On the rear wall of a delivery robot sit an emergency stop and a main switch, above a soft bumper that can be squeezed until only 5.2 mm of it stand outside the wall. Neither control may be hit before that.
- Wall: 1.21 mm steel sheet with a 60 mm square window for each control, which sits at the window's middle.
- Stop: mushroom of 40 diameter, its top 31 in front of its mounting face.
- Switch: front nut of 46 diameter, knob of 36, top 14 in front of its mounting face; its body behind is 52 in diameter.
- Both need a 22.3 mm panel hole.
- Fingers must get round the mushroom; it is pressed by hand.
- It must look like part of the white wall.
- 600 pieces a year, the same for both controls.

The mushroom sets the depth: 31 less 5.2 leaves 25.8 mm, so the mounting face lies 26 mm behind the wall's outside and the button ends 5 mm proud. The switch is shorter and simply uses the same piece.

A drawn cup would need a tool. I fold a pan from DC01 sheet, 1.21 mm like the wall, so the two weld together easily and take the same coat. The blank is a laser-cut cross with the 22.3 mm hole in it, and four bends turn up the sides.

Outside it measures 65 mm square. The edges of its sides then land on the back of the wall along all four sides of the 60 mm window, where they are welded and the joint is hidden from the front. Inside there are 62.6 mm, so the window is the narrowest place, and it leaves 10 mm for fingers round the mushroom.

The four sides stop short of each other at the corners, so they fold without touching and need no corner seam.

CAD program (CadQuery, mm):

```python
"""Stop recess. A shallow pan that is tacked behind a window of the wall. z = 0 is the mounting face of the stop or switch, RECESS_D behind the wall's outside; z points out of the wall."""

import cadquery as cq

SKIN = 1.21  # 18 gauge: pan and wall
PANEL_HOLE = 22.3
RECESS_W = 65
RECESS_D = 26

flat = RECESS_W - 4 * SKIN
pan = (
    cq.Workplane("XY", origin=(0, 0, -SKIN))
    .box(flat, flat, SKIN, centered=(True, True, False))
    .faces(">Z")
    .workplane()
    .hole(PANEL_HOLE)
)

# Side wall, bent at an inner radius of one thickness
side = (
    cq.Workplane("XZ")
    .moveTo(RECESS_W / 4, -SKIN)
    .lineTo(flat / 2, -SKIN)
    .tangentArcPoint((RECESS_W / 2, SKIN), relative=False)
    .lineTo(RECESS_W / 2, RECESS_D - SKIN)
    .lineTo(RECESS_W / 2 - SKIN, RECESS_D - SKIN)
    .lineTo(RECESS_W / 2 - SKIN, SKIN)
    .tangentArcPoint((flat / 2, 0), relative=False)
    .lineTo(RECESS_W / 4, 0)
    .close()
    .extrude(flat / 2 - SKIN, both=True)
)
for turn in range(0, 360, 90):
    pan = pan.union(side.rotate((0, 0, 0), (0, 0, 1), turn))

result = pan
```
